Background: a double-acting air cylinder of 12 mm bore drives a miniature gripper at 2 to 8 bar. Its piston must do the following.

- Carry a four-lobed seal, 8.2 × 1.78 mm, and a guide ring of 10 mm bore, 1.5 mm long, which takes all side load.
- Carry a ring magnet, 11 × 8 × 2 mm, on the front, for switches outside the cylinder.
- Hold a 3.98 mm rod with an M2.5 thread in its end, square and without leakage from one chamber to the other. A 3.8 × 1 mm O-ring is available.
- Meet the front stop through a rubber washer, 7 mm outside and 1 mm thick, that sits on the rod; the magnet must never strike.
- Meet an 8 mm rubber washer at the back.
- Take 90 N of push and 80 N of pull.
- Stay under 8 mm long. 800 a year.

Everything here must run true to the rod, so lands, grooves, nose and socket are turned in one chucking from 6061-T6. Only the screw seat needs a second.

The lands are 11.8 mm, 0.1 mm a side off the bore, so guide ring and seal do the touching. The seal's groove floor is 8.95 mm, which squeezes the stretched ring by about 11%.

The rod stands in a socket 4.5 mm deep, and a countersunk M2.5 screw from the back holds it. That screw hole would join the two chambers, so the socket has a groove for the O-ring, 1.4 mm below its mouth.

The magnet is glued round a 7.94 mm nose. The nose is 1.5 mm long, and with the 1 mm washer on it the rubber stands 0.5 mm proud of the magnet and strikes first. In all the piston is 7 mm long.

CAD program (CadQuery, mm):

```python
"""Piston. Carries guide ring, seal and magnet, and an O-ring in the rod's socket that parts the two chambers"""

import cadquery as cq

LEAD, BREAK = 0.3, 0.15  # lead-in chamfer and edge break
ORING_ROOM = 1.3
ORING_GAP = 0.825
SEAL_ROOM = 2
BORE_D = 12
PISTON_PLAY, BACK_LAND, FRONT_LAND = 0.2, 0.6, 0.7  # only the guide ring and the seal touch the bore
GUIDE_BORE = 10
GUIDE_ROOM = 1.6
PISTON_GROOVE_D = 8.95
MAGNET_BORE = 8
GLUE_GAP = 0.06
NOSE_L = 1.5  # the bumper lies on the nose inside the magnet, and stands 0.5 proud of it
ROD_D = 3.98
SOCKET_D = 4
PISTON_SOCKET = 4.5
SOCKET_LAND = 1.4
ROD_SCREW_HEAD = 5.6
ROD_SCREW_HOLE = 2.7
ROD_SCREW_SINK = 0.05
SEAL_LAND = 2 * BACK_LAND + GUIDE_ROOM
CROWN_L = SEAL_LAND + SEAL_ROOM + FRONT_LAND
PISTON_L = CROWN_L + NOSE_L


def groove(outer, inner, start, width):
    """A groove round the z axis, between two diameters."""
    return cq.Workplane("XY", origin=(0, 0, start)).circle(outer / 2).circle(inner / 2).extrude(width)


SCREW_SEAT_D = ROD_SCREW_HEAD + 2 * ROD_SCREW_SINK

PISTON_D, NOSE_D = BORE_D - PISTON_PLAY, MAGNET_BORE - GLUE_GAP
SOCKET_GROOVE_D, SOCKET_GROOVE_Z = ROD_D + 2 * ORING_GAP, PISTON_L - SOCKET_LAND - ORING_ROOM

piston = (
    cq.Workplane("XY")
    .circle(PISTON_D / 2)
    .extrude(CROWN_L)
    .faces(">Z").edges().chamfer(LEAD)
    .faces("<Z").edges().chamfer(BREAK)
    .faces(">Z").workplane()
    .circle(NOSE_D / 2)
    .extrude(NOSE_L)
    .faces(">Z").edges().chamfer(BREAK)
    .cut(groove(BORE_D, GUIDE_BORE, BACK_LAND, GUIDE_ROOM))
    .cut(groove(BORE_D, PISTON_GROOVE_D, SEAL_LAND, SEAL_ROOM))
    .faces(">Z").workplane()
    .cskHole(SOCKET_D, SOCKET_D + 2 * LEAD, 90, depth=PISTON_SOCKET)
    .cut(groove(SOCKET_GROOVE_D, ROD_SCREW_HOLE, SOCKET_GROOVE_Z, ORING_ROOM))
    .faces("<Z").workplane()
    .cskHole(ROD_SCREW_HOLE, SCREW_SEAT_D, 90, depth=PISTON_L)
)

result = piston
```
